A small boiler hangs on its frame by one M3 screw in its end wall. The screw needs a thread that doesn't let steam out.
- Datum: the wall's outer face. The wall is brass, 2 mm thick, with a Ø5 hole.
- Inside, the boiler's shell comes within 3.6 mm of the hole's axis.
- Outside lies a 1 mm frame lug with a reamed Ø4.0 hole. Before tightening, the boiler must swivel in it without shake.
- The screw comes through the lug and reaches 4 mm below the datum.
- Steam at 2 bar, proof test at 4 bar, for life.
- One per boiler, 200 boilers a year.

The thread has to end in solid metal, so the piece is a closed bush, silver-soldered into the wall from inside. Brass matches the wall and takes the solder well.

A Ø4.95 spigot fills the wall's 2 mm, with 0.05 mm on the diameter for solder. Behind it the body grows to Ø6. Steam pressure and the screw's pull both draw this shoulder against the wall, so the solder doesn't carry them alone. Its 3 mm radius still clears the shell by 0.6 mm.

Outside, a Ø3.98 pilot enters the lug's hole with 0.02 mm of play. It is 0.7 mm high, less than the lug's thickness, so the screw's head clamps the lug and not the pilot.

The M3 thread runs to 4.9 mm deep, 0.9 mm past the screw's end. The drill's point stops at about 6.55 mm and the bush ends at 7.5 mm, which leaves 0.95 mm of solid brass. Pilot, spigot and thread are turned in one chucking, so they share an axis.

The part in build123d (millimetres):

```python
"""Blind bush. Goes into the cap, the boiler's end wall, from inside as far as its shoulder, and is soldered there; only its pilot stands above the outer face, z = 0."""

from math import radians, tan
from build123d import *

TAP_DRILL = {2: 1.6, 2.5: 2.05, 3: 2.5}
BREAK = 0.3
SOLDER_GAP = 0.05
CAP_HEAD = 2
BLIND_BUSH, BUSH_SHOULDER, MOUNT_TAP, MOUNT_DRILL = (5, 7.5), 0.5, 4.9, 5.8  # keeps the steam from the mounting screw
PILOT_D, PILOT_L = 3.98, 0.7  # the pilot enters the lug's reamed hole, in which the boiler swivels until the screw is tightened
UP = (Align.CENTER, Align.CENTER, Align.MIN)
DOWN = (Align.CENTER, Align.CENTER, Align.MAX)


def half_section(*points):
    """The section of a turned piece through (diameter, z), to be revolved about z."""
    return Face(Wire.make_polygon([(d / 2, 0, z) for d, z in points]))


def drilled(diameter, depth, start=0):
    """A twist-drilled hole from z = -start down to its full depth, with the drill's point."""
    point = diameter / 2 / tan(radians(59))
    return Solid.revolve(half_section((0, -start), (diameter, -start), (diameter, -depth), (0, -depth - point)), 360, Axis.Z)


def rims(part, diameter):
    """The circular edges of that diameter, lowest first."""
    return part.edges().filter_by(GeomType.CIRCLE).filter_by(lambda e: abs(2 * e.radius - diameter) < 1e-4).sort_by(Axis.Z)


hole, length = BLIND_BUSH
with BuildPart() as bush:
    Cylinder((hole - SOLDER_GAP) / 2, CAP_HEAD, align=DOWN)
    Cylinder(PILOT_D / 2, PILOT_L, align=UP)
    with Locations((0, 0, -CAP_HEAD)):
        Cylinder(hole / 2 + BUSH_SHOULDER, length - CAP_HEAD, align=DOWN)
    chamfer([rims(bush, hole - SOLDER_GAP)[-1], rims(bush, PILOT_D)[-1]], BREAK / 2)
    with Locations((0, 0, PILOT_L)):
        Hole(3 / 2, PILOT_L + MOUNT_TAP)
    add(drilled(TAP_DRILL[3], MOUNT_DRILL), mode=Mode.SUBTRACT)

result = bush.part
```
